The encoder at the back of a servo motor sits in a plastic case that is open to the rear. A cover has to close it. Datum: the case's rear face, z outward, x and y from the motor's axis.

- Seal: soft sponge ring, 64.5 inside, 68.5 outside, standing 0.65 proud of the face.
- Two tapping screws, 2.2 mm, at (-13.6, 35.2) and (13.6, -35.2).
- Keep clear of two 7 mm washers at ±(34.7, 21.5), and of two open corners beyond ±(-17, 29.8), where a driver must pass.
- Stay within the case's outline: 77.9 mm square, with a flute in each of the four corners, where x and y both pass 24.4 mm; the flute's inner corner has a radius of 8.6 mm.
- A cable socket and its plug reach z 0 within 19.5 mm of the axis; the cover must not touch them.
- Free room behind: 18 mm.
- IP65, air up to 40 °C.
- 20,000 are made a year.

The socket reaches the case's face, so a flat cover would rest on it. The cover is drawn from 1 mm DC01 sheet with a dome: 56 mm across at the foot, 45 mm on top and 4 mm high. That leaves 4 mm of air above the socket. The dome also stiffens a thin sheet that only two screws hold.

The flat rim lies on the sponge ring and squeezes it by 0.65 mm. The ring is soft, so two screws are enough. Their holes are 2.4 mm.

The outline covers the ring all round, but steps in at four places: about 1 mm clear of the washers, and 0.5 mm inside the edges of the two open corners. It can therefore come off without loosening the case. Its corners are rounded by 1.5 to 5 mm for the blanking tool, and black paint keeps the steel from rusting.

The model, in build123d:

```python
"""Lid."""

import math
from build123d import *

FRAME = 80
LID_T = 1
LID_CORNERS = [(-38.3, 24, 2), (-28, 24, 4), (-24.5, 29.3, 2), (-16.5, 29.3, 3), (-16.5, 38.3, 2), (23.5, 38.3, 1.5),
               (24.2, 28.5, 5), (30, 23.5, 3), (30.5, 17, 3), (38.3, 16.5, 1.5)]  # one half
DOME_FOOT_D, DOME_TOP_D, DOME_H, DOME_FOOT_R, DOME_TOP_R = 56, 45, 4, 3, 7
LID_SCREW_AT, LID_HOLE = (-13.6, 35.2), 2.4


def polar(radius, angle):
    return radius * math.cos(math.radians(angle)), radius * math.sin(math.radians(angle))


def turned(point, angle):
    (x, y), (c, s) = point, polar(1, angle)
    return x * c - y * s, x * s + y * c


def around(point, count):
    return [turned(point, 360 / count * k) for k in range(count)]


def rounded(corners):
    """A flat outline through corners (x, y, radius)."""
    with BuildSketch(mode=Mode.PRIVATE) as outline:
        Polygon(*[corner[:2] for corner in corners], align=None)
        for x, y, radius in corners:
            if radius:
                fillet(outline.vertices().sort_by_distance((x, y, 0))[0], radius)
    return outline.sketch


LID_SCREWS = around(LID_SCREW_AT, 2)
LID_OUTLINE = [(*turned((x, y), angle), r) for angle in (0, 180) for x, y, r in LID_CORNERS][::-1]


def dome_line(lift, rim):
    """(r, z, radius) along the lid from its middle out to rim, lift above its inner face."""
    lean = math.atan2(DOME_H, (DOME_FOOT_D - DOME_TOP_D) / 2)
    back = (LID_T - lift) * math.tan(lean / 2)
    return [(0, DOME_H + lift, 0), (DOME_TOP_D / 2 - back, DOME_H + lift, DOME_TOP_R - LID_T + lift),
            (DOME_FOOT_D / 2 - back, lift, DOME_FOOT_R + LID_T - lift), (rim, lift, 0)]


with BuildPart() as lid:
    revolve(Plane.XZ * rounded(dome_line(LID_T, FRAME) + dome_line(0, FRAME)[::-1]), Axis.Z)
    extrude(rounded(LID_OUTLINE), DOME_H + LID_T + 1, dir=(0, 0, 1), mode=Mode.INTERSECT)
    with Locations(*LID_SCREWS):
        Hole(LID_HOLE / 2)

result = lid.part
```
